- Insulating body of a backplane connector; leads eight wafers onto 72 contacts. 50,000 a year.
- Datum, mm: board face z = 0, module start y = 0, centreline x = 0.
- Contacts enter from below, 0.18 thick, centred at x = −7.2 to 7.2 and y = 0.94 to 13.54, every 1.8. Plate: z 0.95 to 4.3, width 1.46 narrowing to 1.28; barbs 0.055 proud at z 2.3 and 3.9; back peg Ø1 × 0.1 at z 1.7. Beams: 1.08 wide, 0.8 forward, up to z 9.9; may bend 0.5.
- Wafers: 0.45 thick, 16 wide, backs 0.85 to 0.9 past each contact column, 0.3 astray, down to z 4.5.
- Tail plate beneath: 16.2 wide, z 0.1 to 0.4; from y 0.85, 16.0 wide up to z 0.9.
- Next module: y 14.4, but y 15.1 beyond x 8.4; plain-faced. Next row: 20.32 aside, 1.5 kept free.
- Pressing: 8.3 N a contact, from above.
- 105 °C, UL 94 V-0.

Seventy-two cavities from below and eight channels from above suit one straight-pull moulding, parted at the channel floors, z = 4.4. I choose PPS-GF40 for stiffness at 105 °C and a V-0 rating.

A ninth wall would overrun the 14.4 mm pitch, so eight walls of 1.3 mm stand in a comb and the next module closes the last channel. Ribs on each wall form the contact grooves and stop a wafer before the beams bend 0.5 mm. Their teeth narrow to 0.5 mm, which catches a wafer 0.36 mm astray between two walls.

Each plate gets a slot 0.20 mm deep that widens downward by 1.5° a side, so each barb pair bites almost fresh plastic. A round-topped seat takes the peg and a step takes the shoulders: 8.3 N on 0.13 mm² is 64 MPa.

Notched rails stand on the board. At 18.6 mm overall they leave 1.72 mm to the next row. The comb's webs stay at 0.75 mm or more below their bevelled tips, so that they fill.

The part in CadQuery (millimetres):

```python
"""Housing."""

import math
import cadquery as cq

PITCH, COLUMNS, ROWS = 1.8, 8, 9
BACK = 0.85  # from a wall's front to the face that its contacts lie on
DRAFT = 0.5
HEIGHT, FLOOR = 10.45, 4.4  # tops of the teeth; floors of the channels
COMB_W, WALL = 16.2, 1.3  # at the floor; a channel is 0.5 wide there and 0.6 at its mouth
TOOTH_H, TOOTH_TOP = 0.6, 0.5
END_BEVEL_W, END_BEVEL_H = 0.15, 0.4
PIP_D, PIP_H = 0.35, 0.1  # a round pip on every second tooth, staggered from wall to wall
SLOPE_W, SLOPE_H = 0.3, 0.4  # at the foot of each wall's ends
GROOVE_W, WEB_TIP = 1.23, 0.25  # between the teeth
WEB, WEB_BEVEL = 0.75, 0.52  # thick enough to fill up to a bevel behind its tip
WIDTH, RAIL_L = 18.6, 14.25  # VITA 46: card slots follow each other at 20.32, modules at 14.4
RAIL_W = 0.8
HIGH_RAIL, STANDOFF = 4.8, 0.4
KEY = 0.7  # the low rail is shifted by this, and overlaps the next module
FIRST_FOOT, FOOT_BEVEL = 0.3, 0.15
NOTCH_H, NOTCH_DEPTH = 1.4, 0.9
NOTCH_W = 1.05
RECESS_W, RECESS_TOP = 1.1, 2.55
RECESS_DEPTH = 0.3
PASSAGE_W = 1.12  # at the floor; lets the beams through
SLOT_W, SLOT_DRAFT = 1.3, 1.5  # at its top, +-0.02; it widens downward, so that each pair of barbs bites fresh plastic
FIT, FLARE, FLARE_H = 0.02, 0.1, 0.3  # a contact's play in its slot, and the slot's lead-in
BED_TOP = 0.9
STRIP = 0.18
PLATE_TOP = 4.3
PEG_D, PEG_H, PEG_Z = 1.0, 0.1, 1.7
LENGTH = (COLUMNS - 1) * PITCH + WALL
BASE_W = COMB_W + 2 * SLOPE_W
ROW_XS = [(row - (ROWS - 1) / 2) * PITCH for row in range(ROWS)]
WALL_YS = [column * PITCH for column in range(COLUMNS)]
FROM_FRONT = (True, False)


def both_sides(half):
    """An outline from its right half."""
    return half + [(-x, *rest) for x, *rest in reversed(half) if x]


def slot_side(z):
    """Half the width of a contact's slot at that height."""
    return SLOT_W / 2 + (PLATE_TOP - z) * math.tan(math.radians(SLOT_DRAFT))


def core_pin(half_front, side):
    """A solid from the right half of its outline in (x, z), and from its outline in (y, z)."""
    pin = cq.Workplane("XZ").polyline(both_sides(half_front)).close().extrude(PITCH, both=True)
    return pin.intersect(cq.Workplane("YZ").polyline(side).close().extrude(PITCH, both=True))


def copies(body, points):
    """The body at each of the points."""
    shape = body.val()
    return cq.Workplane("XY").pushPoints(points).eachpoint(lambda loc: shape.moved(loc))


def cavity():
    """The T-shaped room for one contact, whose back lies on y = 0."""
    lean, lip, far = (FLOOR - BED_TOP) * math.tan(math.radians(DRAFT)), STRIP + FIT, PITCH - BACK
    # Passage for the beams
    passage = core_pin([(PASSAGE_W / 2 + lean, BED_TOP), (PASSAGE_W / 2, FLOOR)],
                       [(0, BED_TOP), (far + lean, BED_TOP), (far, FLOOR), (0, FLOOR)])
    # Slot for the plate, with a flared mouth
    slot = core_pin([(slot_side(z), z) for z in (BED_TOP, PLATE_TOP)],
                    [(0, BED_TOP), (lip + FLARE, BED_TOP), (lip, BED_TOP + FLARE_H), (lip, PLATE_TOP), (0, PLATE_TOP)])
    # Seat for the peg
    radius, peg_z = (PEG_D + FIT) / 2, PEG_Z - FIT / 2
    seat = (
        cq.Workplane("XZ")
        .moveTo(-radius, BED_TOP)
        .lineTo(radius, BED_TOP)
        .lineTo(radius, peg_z)
        .threePointArc((0, peg_z + radius), (-radius, peg_z))
        .close()
        .extrude(PEG_H + FIT)
    )
    return passage.union(slot).union(seat)


def comb_wall(first_pip):
    """One wall of the comb, with nine grooves in its far side and ten teeth that steer a wafer in."""
    web_top = HEIGHT - TOOTH_H
    lean = (web_top - FLOOR) * math.tan(math.radians(DRAFT))
    end, base = COMB_W / 2, BASE_W / 2
    groove = (  # its back stops the beams if they are overbent
        cq.Workplane("YZ")
        .polyline([(BACK, FLOOR), (WALL, FLOOR), (WALL, HEIGHT), (0, HEIGHT), (0, web_top), (lean + WEB_TIP, web_top),
                   (lean + WEB, web_top - WEB_BEVEL)])
        .close()
        .extrude(GROOVE_W, both=True)
        .intersect(
            cq.Workplane("XZ")
            .polyline(both_sides([(PASSAGE_W / 2, FLOOR), (GROOVE_W / 2, HEIGHT)]))
            .close()
            .extrude(-WALL)
        )
    )
    front = (
        cq.Workplane("XZ")
        .polyline([(-end, HIGH_RAIL + SLOPE_H), (-base, HIGH_RAIL), (-base, FLOOR), (base, FLOOR), (end, FLOOR + SLOPE_H),
                   *both_sides([(end - lean, HEIGHT - END_BEVEL_H), (end - lean - END_BEVEL_W, HEIGHT)])])
        .close()
        .extrude(-WALL)
    )
    pips = [(x + PITCH / 2, WALL / 2) for x in ROW_XS[first_pip:-1:2]]
    around_pips = (
        cq.Workplane("XY", origin=(0, 0, HEIGHT - PIP_H))
        .pushPoints(pips)
        .rect(PITCH, WALL)
        .pushPoints(pips)
        .circle(PIP_D / 2)
        .extrude(PIP_H)
    )
    return (
        cq.Workplane("YZ", origin=(0, WALL / 2, 0))
        .polyline(both_sides([(WALL / 2, FLOOR), (WALL / 2 - lean, web_top), (TOOTH_TOP / 2, HEIGHT)]))
        .close()
        .extrude(base, both=True)
        .intersect(front)
        .cut(copies(groove, [(x, 0) for x in ROW_XS]))
        .cut(around_pips)
    )


def base_block(x0, y0, x1, y1):
    """A block from the floor down to the backplane, with draft on its sides."""
    return (
        cq.Workplane("XY", origin=(0, 0, FLOOR))
        .moveTo(x0, y0)
        .rect(x1 - x0, y1 - y0, centered=False)
        .extrude(-FLOOR, taper=DRAFT)
    )


side, inner, base = WIDTH / 2, WIDTH / 2 - RAIL_W, BASE_W / 2
underside = cq.Plane(origin=(0, 0, STANDOFF))

# Base between two rails, which stand on the backplane
housing = (
    base_block(-side, 0, base, LENGTH)
    .union(base_block(-side, KEY, side, LENGTH))
    .union(base_block(-side, 0, -inner, RAIL_L))
    .union(base_block(inner, KEY, side, KEY + RAIL_L))
)
housing = housing.faces("<Z").edges("<X or >X").chamfer(FOOT_BEVEL)
housing = housing.cut(
    cq.Workplane("XY").moveTo(-inner, 0).rect(inner + base, LENGTH, centered=False).extrude(STANDOFF)
)
high_rail = (
    cq.Workplane("XY", origin=(0, 0, FLOOR))
    .polyline([(-inner, LENGTH), (-inner, RAIL_L), (-side, RAIL_L), (-side, 0), (-base, 0), (-base, LENGTH)])
    .close()
    .extrude(HIGH_RAIL - FLOOR)
)
housing = housing.union(high_rail)

# Comb
for first_wall, first_pip in ((0, 1), (1, 0)):
    housing = housing.union(copies(comb_wall(first_pip), [(0, y) for y in WALL_YS[first_wall::2]]))

# Notches between the feet
notches = (
    cq.Workplane("XY")
    .pushPoints([(x, start + FIRST_FOOT + y) for x, start in ((-side, 0), (side, KEY)) for y in WALL_YS[:-1]])
    .rect(2 * NOTCH_DEPTH, NOTCH_W, centered=FROM_FRONT)
    .extrude(NOTCH_H, taper=DRAFT)
)
housing = housing.cut(notches)

# Recesses in the closed end
recesses = (
    cq.Workplane(underside)
    .pushPoints([(x, 0) for x in ROW_XS])
    .rect(RECESS_W, RECESS_DEPTH, centered=FROM_FRONT)
    .extrude(RECESS_TOP - STANDOFF)
)
housing = housing.cut(recesses)

# Bed for the tail plate
bed = (
    cq.Workplane(underside)
    .moveTo(0, BACK - PEG_H - FIT)
    .rect(COMB_W, LENGTH, centered=FROM_FRONT)
    .extrude(BED_TOP - STANDOFF)
)
housing = housing.cut(bed)

# Cavities for the contacts
housing = housing.cut(copies(cavity(), [(x, y + BACK) for y in WALL_YS for x in ROW_XS]))

result = housing
```
